- Last gear of a robot vacuum's side-brush drive. It carries the brush, which sweeps at 170 rpm just over the floor.
- Datum: the floor, on the brush's upright axis.
- Driven by a 12-tooth pinion, module 0.6, profile shift +0.3, 16.8 mm away, from 23.5 to 27.1 up. Ratio wanted: 3.67.
- The case offers a thrust face at 23.15 and another above at 26.85. Between the lower one and 10.6 runs a plain bore, 8.2 wide at the top and 7.9 at the bottom. A felt ring with a 7.8 bore closes it down to 9.6.
- The brush's hub starts at 9.6, with a square socket 5.4 wide and 3 deep. A 2.2 × 9.5 screw from below, with its head's seat at 5.0, holds it.
- 0.053 N m in use, 0.106 N m when jammed. Dust, hair and wet floors.
- 300,000 a year.

Wheel, shaft and square are one acetal moulding, so there is no joint to slip between the teeth and the square.

12 × 3.67 gives 44 teeth. Their shift of −0.3 balances the pinion's and keeps the centres at 16.8 mm. The wheel is 3.4 mm thick and lies between the thrust faces with 0.15 mm of play at each side. A jam puts 0.106 / 0.0132 = 8 N on the teeth.

The shaft is 8 mm thick under the wheel and tapers to 7.7 mm at the brush. The taper releases it from the mould and runs parallel to the case's bore, so the clearance stays even over the whole length. That long bearing resists the tilt when one bristle arm catches.

The felt ring has to keep dust and water out of that bearing, and with a 7.8 mm bore it can't. The shaft is only 7.71 to 7.73 mm thick there, so that bore is up to 0.09 mm too wide, and the hub's top can drop 0.15 mm away from the felt. The ring's designer is therefore asked for a bore of 7.4 mm: the shaft then presses 0.16 mm into it all round, more than its 0.1 mm of side play. The square is 7.1 mm across its rounded corners, and still passes the ring from above.

The square is 5.4 mm wide and 3 mm long. A jam twists it with about 106 / (0.208 × 5.4³) = 3 MPa, little for acetal. A pilot from below gives the screw nearly 8 mm of thread, and a 3 mm core hole from above keeps the shaft's wall from sinking.

CAD program (FreeCAD, mm):

```python
"""Side gear."""

import math

import FreeCAD as App
import Part
from FreeCAD import Vector


def polar(radius, angle):
    return Vector(radius * math.cos(math.radians(angle)), radius * math.sin(math.radians(angle)), 0)


DRAFT, PLAIN_WALL = 0.6, 3  # degrees; walls up to 3 high go without
LEAD_IN = 0.4
PLAY = 0.2
SMALL_PILOT = 1.8
FINE = 0.6
SHIFT = 0.3
BACKLASH = 0.1
SIDE_WHEEL = 44
LEVEL = 3.4
BRUSH_TOP = 9.6
BRUSH_SQUARE = 5.4
SIDE_LEVEL = 23.5
SIDE_SHAFT = 8


def teeth(module, count, shift):
    """A spur gear of 20 degrees pressure angle, with a tooth on +x."""
    pitch, pressure = module * count / 2, math.radians(20)
    base, tip, root = pitch * math.cos(pressure), pitch + module * (1 + shift), pitch - module * (1.25 - shift)
    thickness = (math.pi / 2 + 2 * shift * math.tan(pressure)) / count - BACKLASH / (4 * pitch) + math.tan(pressure) - pressure

    def half(radius):
        roll = math.acos(min(1, base / radius))
        return math.degrees(thickness - math.tan(roll) + roll)

    low = max(base, root)
    middle = low + 0.4 * (tip - low)
    edges = []
    for k in range(count):
        turn = 360 * k / count
        if low > root:
            edges.append(Part.LineSegment(polar(root, turn - half(low)), polar(low, turn - half(low))).toShape())
        edges.append(Part.Arc(*[polar(r, turn - half(r)) for r in (low, middle, tip)]).toShape())
        edges.append(Part.Arc(polar(tip, turn - half(tip)), polar(tip, turn), polar(tip, turn + half(tip))).toShape())
        edges.append(Part.Arc(*[polar(r, turn + half(r)) for r in (tip, middle, low)]).toShape())
        if low > root:
            edges.append(Part.LineSegment(polar(low, turn + half(low)), polar(root, turn + half(low))).toShape())
        edges.append(Part.Arc(
            polar(root, turn + half(low)),
            polar(root, turn + 180 / count),
            polar(root, turn + 360 / count - half(low)),
        ).toShape())
    return Part.Face(Part.Wire(edges))


def drafted_disc(diameter, z0, z1):
    """A round prism from z0 down to z1, narrowing on the way by the draft."""
    height = z0 - z1
    end = diameter / 2 - height * math.tan(math.radians(DRAFT))
    return Part.makeCone(diameter / 2, end, height, Vector(0, 0, z0), Vector(0, 0, -1))


def pilot(diameter, mouth, end):
    """A drafted hole for a thread-forming screw, no deeper than a core pin stands."""
    way, depth, slope = (1 if end > mouth else -1), min(abs(end - mouth), 7 * diameter), math.tan(math.radians(DRAFT))
    radius = diameter / 2 + PLAIN_WALL * slope
    profile = Part.makePolygon([
        Vector(0, 0, mouth),
        Vector(radius + LEAD_IN, 0, mouth),
        Vector(radius, 0, mouth + way * LEAD_IN),
        Vector(radius - (depth - LEAD_IN) * slope, 0, mouth + way * depth),
        Vector(0, 0, mouth + way * depth),
        Vector(0, 0, mouth),
    ])
    return Part.Face(profile).revolve(Vector(0, 0, 0), Vector(0, 0, 1), 360)


SIDE_WHEEL_Z = SIDE_LEVEL - PLAY


def make_side_gear():
    """The output wheel, in one with the brush's shaft and square."""
    wheel = teeth(FINE, SIDE_WHEEL, -SHIFT).translated(Vector(0, 0, SIDE_WHEEL_Z)).extrude(Vector(0, 0, LEVEL))
    shaft = drafted_disc(SIDE_SHAFT, SIDE_WHEEL_Z, BRUSH_TOP)
    square = Part.makeBox(
        BRUSH_SQUARE, BRUSH_SQUARE, PLAIN_WALL,
        Vector(-BRUSH_SQUARE / 2, -BRUSH_SQUARE / 2, BRUSH_TOP - PLAIN_WALL),
    )
    square = square.makeFillet(0.6, [e for e in square.Edges if e.BoundBox.ZLength > PLAIN_WALL / 2])
    gear = wheel.fuse(shaft).fuse(square).removeSplitter()
    gear = gear.cut(drafted_disc(3, SIDE_WHEEL_Z + LEVEL, BRUSH_TOP + 6))
    gear = gear.cut(pilot(SMALL_PILOT, BRUSH_TOP - PLAIN_WALL, BRUSH_TOP + 6))
    return gear.removeSplitter()


result = make_side_gear()
Part.show(result)
```
